- It hangs a sweeping brush from a toy's rotating arm. Heights are from the floor; x = 0 is the upper pivot, outward is +x.
- Arm: socket face at 82.2; bore 4.84 mm there, 4.6 at 93.7, where it opens over a ledge; the roof above is at 97.2. Up to 88.6 it has two pockets, 6.6 mm across, each 70 degrees to either side of the x axis.
- The crank must float 1.5 mm up and down, and stop after folding 20 degrees either way.
- Brush: pivot at x = 40; hub face at 24, bore 4.6 to 4.73, underside at 12. A well below it is 10 mm wide at the top and ends at 9.2. The brush turns freely.
- Parts below: up to 66 mm high as far as x = -4, 63 as far as x = 0 and 57.5 as far as x = 7.
- Side load at the floor: 0.6 N at worst.
- Joined by a child without tools. 50,000 a year.

Both joints snap, so I want a plastic that bends: ABS, injection moulded.

The body is an S swept with R16 bends. It comes down to a knee at 68.8 mm and slopes outward at 24 degrees, which takes it over the parts below. Its section is a cross, 11 x 10 mm with 2.6 mm ribs: stiff, without thick lumps. The S lies in the mould's parting plane, so no slide is needed.

Each pin begins as a solid 4.4 mm journal that takes the side load. The worst moment at the upper one is 0.6 N x 82 mm = 49 N mm, about 6 MPa in the journal alone. Beyond it two 1 mm legs, 6.8 mm long, carry only the barbs. The slit's round end stiffens their roots, so 6.4 mm bends freely. Squeezing each by 0.4 mm strains it by 1.5 x 1 x 0.4 / 6.4² = 1.5%.

Two wings, 6.4 mm across and 50 degrees to each side, run in the pockets and meet their ends after 20 degrees. The upper barbs sit high enough for 1.5 mm of float. The lower ones leave 0.4 mm. Collars 14.2 mm across face both sockets.

The part in FreeCAD (millimetres):

```python
"""Crank. The origin is on the floor under the upper pin; the S lies in the XZ plane."""

from math import radians, sin, tan

import FreeCAD as App
import Part
from FreeCAD import Vector

DRAFT = 0.6
END_PLAY = 0.4


def lean(height, draft=DRAFT):
    return abs(height) * tan(radians(draft))


SOCKET_Z = 82.2
THROW, CRANK_W, CRANK_T, CRANK_R, CRANK_SLOPE, CRANK_KNEE_Z = 40, 11, 2.6, 16, 24, 68.8
COLLAR_DISC_D, COLLAR_DISC_T = 14.2, 2
PIVOT_D = 4.4
FLOAT = 1.5
SNAP_D, SNAP_W, SNAP_SLIT, SNAP_LEG, SNAP_HEAD_D, SNAP_HEAD_L = 4.1, 2.2, 2.1, 6.8, 5.4, 1.7  # two thin legs beyond each journal, strained 1.5% on the way in
WING_D = 6.4
WING_ARC = 50
CRANK_LEDGE_Z = 93.7
CAP_Z = 12
CHANNEL_Z = 24
ORIGIN, X_AXIS, Z_AXIS = Vector(0, 0, 0), Vector(1, 0, 0), Vector(0, 0, 1)


def rounded(points, radii, closed=True):
    """A wire of straight lines through the points, each corner rounded to its radius."""
    corners = []
    for i, (p, r) in enumerate(zip(points, radii)):
        if not r:
            corners.append((p, None, p))
            continue
        a = (points[i - 1] - p).normalize()
        b = (points[(i + 1) % len(points)] - p).normalize()
        half = a.getAngle(b) / 2
        setback = r / tan(half)
        middle = p + (a + b).normalize() * (r / sin(half) - r)
        corners.append((p + a * setback, middle, p + b * setback))
    edges = []
    for i, (start, middle, end) in enumerate(corners):
        if middle is not None:
            edges.append(Part.Arc(start, middle, end).toShape())
        if closed or i < len(corners) - 1:
            following = corners[(i + 1) % len(corners)][0]
            edges.append(Part.LineSegment(end, following).toShape())
    return Part.Wire(edges)


def profile(outline):
    """A face in the XZ plane from its (x, z) corners."""
    points = [Vector(x, 0, z) for x, z in outline]
    return Part.Face(Part.makePolygon(points + points[:1]))


def both_sides(half):
    """A symmetric polygon from its +x half."""
    return [*half, *[(-x, y) for x, y in half[::-1] if x]]


COLLAR_TOP = SOCKET_Z - FLOAT / 2
WING_TOP = CRANK_LEDGE_Z + FLOAT / 2 - SNAP_LEG


def snap_pin(length):
    """A solid journal from z = 0 upward, and beyond it two barbed legs that bear no side load"""
    journal, tip = length - SNAP_LEG, length + SNAP_HEAD_L
    pin = profile([(0, 0), (SNAP_D / 2, 0), (SNAP_D / 2, length), (SNAP_HEAD_D / 2, length), (SNAP_HEAD_D / 2, length + 0.3),
                   (SNAP_D / 2 - 0.2, tip), (0, tip)]).revolve(ORIGIN, Z_AXIS, 360)
    pin = pin.common(Part.makeBox(2 * SNAP_HEAD_D, SNAP_W, tip, Vector(-SNAP_HEAD_D, -SNAP_W / 2, 0)))
    pin = pin.fuse(Part.makeCylinder(PIVOT_D / 2, journal - 0.3))
    pin = pin.fuse(Part.makeCone(PIVOT_D / 2, PIVOT_D / 2 - 0.3, 0.3, Vector(0, 0, journal - 0.3))).removeSplitter()

    def slit(y):
        """The slit's outline at y, open past the tip and wider away from the middle."""
        r, z, end = SNAP_SLIT / 2 + lean(y), journal + 0.4, tip + 1
        left, right = Vector(-r, y, z), Vector(r, y, z)
        top_left, top_right = Vector(-r, y, end), Vector(r, y, end)
        return Part.Wire([
            Part.Arc(left, Vector(0, y, z - r), right).toShape(),
            Part.LineSegment(right, top_right).toShape(),
            Part.LineSegment(top_right, top_left).toShape(),
            Part.LineSegment(top_left, left).toShape(),
        ])

    for y in (-PIVOT_D, PIVOT_D):
        pin = pin.cut(Part.makeLoft([slit(0), slit(y)], True, True))
    return pin


top, foot = COLLAR_TOP, CHANNEL_Z
path = rounded(
    [Vector(0, 0, top - 1), Vector(0, 0, CRANK_KNEE_Z), Vector(THROW, 0, CRANK_KNEE_Z - lean(THROW, CRANK_SLOPE)), Vector(THROW, 0, foot + 1)],
    [0, CRANK_R, CRANK_R, 0], closed=False)

# they bear the brush's moment, and stop the fold
wing = profile([(PIVOT_D / 2 - 0.4, top - 0.5), (WING_D / 2, top - 0.5), (WING_D / 2, WING_TOP - 0.3), (WING_D / 2 - 0.3, WING_TOP - 0.02), (PIVOT_D / 2 - 0.4, WING_TOP + 0.02)])
wing = wing.rotated(ORIGIN, Z_AXIS, -WING_ARC).revolve(ORIGIN, Z_AXIS, 2 * WING_ARC)
wings = [wing, wing.rotated(ORIGIN, Z_AXIS, 180)]

reach, root, edge = CRANK_W / 2, CRANK_T / 2, CRANK_T / 2 - 0.2
outline = both_sides([(edge, 0.5 - reach), (root, -root), (reach, -edge), (reach, edge), (root, root), (edge, reach - 0.5)])
section = rounded([Vector(x, y, top - 1) for x, y in outline], [1] * len(outline))
crank = path.makePipeShell([section], True, False)

disc = rounded(
    [Vector(0, 0, 0), Vector(COLLAR_DISC_D / 2, 0, 0.2), Vector(COLLAR_DISC_D / 2, 0, COLLAR_DISC_T - 0.2), Vector(0, 0, COLLAR_DISC_T)],
    [0, 0.6, 0.6, 0])
collar = Part.Face(disc).revolve(ORIGIN, Z_AXIS, 360)
collars = [collar.translated(Vector(0, 0, top - COLLAR_DISC_T)), collar.translated(Vector(THROW, 0, foot - 0.07))]

upper_pin = snap_pin(CRANK_LEDGE_Z + FLOAT / 2 - top + 0.5).translated(Vector(0, 0, top - 0.5))
lower_pin = snap_pin(foot + 0.5 - CAP_Z + END_PLAY).rotated(ORIGIN, X_AXIS, 180).translated(Vector(THROW, 0, foot + 0.5))

for piece in [*collars, upper_pin, *wings, lower_pin]:
    crank = crank.fuse(piece).removeSplitter()

result = crank
Part.show(result)
```
